This piston carries a magnet between two steel poles and lifts it out again. Datum: underside of the head, at its lowest position.

Mates:
- Bore 28 mm. End pads, 6 mm round at y = ±10, lie at z = 0 and z = 32.4; the stroke is 25. Pads can give 0.5.
- Guide slot below: 10.5 wide in y, 25.8 long, from z = −7.2 to −0.5.
- Poles 11.2 apart, with a floor at z = −30.4.
- Magnet 20 × 22 × 10, the corners of its 20 × 22 faces rounded to 2.2 mm, magnetised along y, centred at z = −17.2. It is brittle and has a 2.9 mm hole along x.
- Disc magnet 12 × 6 on the axis, facing up to a 12 mm steel keeper at z = 32.9. It must hold the piston up without air.
- O-ring 24.5 × 2 and guide strip 2.5 × 1.55.

Air gives 154 N at 2.5 bar and 369 N at 6 bar; the poles hold the magnet with 70 N and also pull it sideways. We build 1,800 a year, for 5 to 70 °C.

Stops 32.4 mm apart and a 25 mm stroke leave a head 7.4 mm high. O-ring and guide strip both fit in it. The strip goes on top, as far as possible from the guide slot, so that the long tongue strays least.

The body is 6061, light and non-magnetic. It is turned, then milled to a tongue 10.4 mm thick, and hard anodised because it slides in the slot with 0.05 mm each side.

The tongue is 29.7 mm long. It clears the floor by 0.7 mm, and by 0.2 mm with the pads pressed flat. A window, 0.1 mm larger than the magnet, frames it 0.2 mm below both flats, so the magnet never rubs. If the bond fails, the 1.45 mm bridge below it carries the 70 N at about 48 MPa.

A cross hole takes a 2.5 mm pin, which passes the magnet freely and keeps it captive if the bond fails. The disc magnet sits 0.1 mm below the head's top.

The model, in FreeCAD:

```python
"""Piston. A grooved head with a flat tongue that frames the magnet. z = 0 is the head's underside."""

import FreeCAD as App
import Part
from FreeCAD import Vector

LEAD_IN = 0.3
BORE = 28
GLUE = 0.1  # play of a bonded seat
HEAD_D, HEAD_LAND = 27.7, 0.8
SEAL_ROOT, SEAL_GROOVE = 24.7, 2.4
BAND_T = 1.55
BAND_GROOVE = 2.6
BAND_PLAY = 0.06
BAND_ROOT = BORE - BAND_PLAY - 2 * BAND_T
BAND_Z = 2 * HEAD_LAND + SEAL_GROOVE
HEAD_H = BAND_Z + BAND_GROOVE + HEAD_LAND
TONGUE_D, TONGUE_W, TONGUE_L, TONGUE_CHAMFER = 24.1, 10.4, 29.7, 0.5  # clears the floor between the poles even with the pads pressed flat
MAGNET_W = 20
MAGNET_H = 22
MAGNET_R = 2.2
BRIDGE = 1.5
PIN_D = 2.5
PIN_FIT = 0.03
LATCH_D, LATCH_H, LATCH_SUNK = 12, 6, 0.1  # disc magnet: about 13 N on its keeper against the poles' 5 N, which keeps the piston up without air
MAGNET_DROP = TONGUE_L - BRIDGE - MAGNET_H / 2


def groove(root, z, height):
    """The ring to cut from the head, down to the root diameter."""
    outer = Part.makeCylinder(BORE / 2, height, Vector(0, 0, z))
    return outer.cut(Part.makeCylinder(root / 2, height, Vector(0, 0, z)))


def drilled(d, depth, mouth, start, direction):
    """A flat-ended hole, chamfered at its mouth."""
    shaft = Part.makeCylinder(d / 2, depth, start, direction)
    # the cone stands proud of the mouth, so that it cuts clear of the surface
    cone = Part.makeCone(d / 2 + 2 * mouth, d / 2, 2 * mouth, start - direction * mouth, direction)
    return shaft.fuse(cone)


# Head
head = Part.makeCylinder(HEAD_D / 2, HEAD_H)
head = head.makeChamfer(LEAD_IN, [e for e in head.Edges if isinstance(e.Curve, Part.Circle)])
head = head.cut(groove(BAND_ROOT, BAND_Z, BAND_GROOVE))
head = head.cut(groove(SEAL_ROOT, HEAD_LAND, SEAL_GROOVE))

# Tongue
tongue = Part.makeCylinder(TONGUE_D / 2, TONGUE_L, Vector(0, 0, -TONGUE_L))
tongue = tongue.makeChamfer(TONGUE_CHAMFER, [e for e in tongue.Edges if e.CenterOfMass.z < -TONGUE_L + 0.01])
slab = Part.makeBox(BORE, TONGUE_W, TONGUE_L + 2, Vector(-BORE / 2, -TONGUE_W / 2, -TONGUE_L - 1))
tongue = tongue.common(slab).removeSplitter()
bottom = [e for e in tongue.Edges if isinstance(e.Curve, Part.Line) and e.CenterOfMass.z < -TONGUE_L + 0.01]
tongue = tongue.makeChamfer(LEAD_IN, bottom)

# Magnet window, chamfered on the +y side
width, height = MAGNET_W + GLUE, MAGNET_H + GLUE
window = Part.makeBox(width, 2 * TONGUE_W, height, Vector(-width / 2, -TONGUE_W, -MAGNET_DROP - height / 2))
window = window.makeFillet(MAGNET_R, [e for e in window.Edges if abs(e.CenterOfMass.y) < 0.01])
tongue = tongue.cut(window).removeSplitter()
rim = [
    e
    for e in tongue.Edges
    if e.CenterOfMass.y > TONGUE_W / 2 - 0.01
    and abs(e.CenterOfMass.x) < width / 2 + 0.01
    and abs(e.CenterOfMass.z + MAGNET_DROP) < height / 2 + 0.01
]
tongue = tongue.makeChamfer(LEAD_IN, rim)

piston = head.fuse(tongue).removeSplitter()

# Pin hole through both sides of the tongue, and the latch magnet's seat
piston = piston.cut(drilled(PIN_D - PIN_FIT, BORE, LEAD_IN, Vector(TONGUE_D / 2, 0, -MAGNET_DROP), Vector(-1, 0, 0)))
piston = piston.cut(drilled(LATCH_D + GLUE, LATCH_H + LATCH_SUNK, LEAD_IN, Vector(0, 0, HEAD_H), Vector(0, 0, -1)))

result = piston.removeSplitter()
Part.show(result)
```
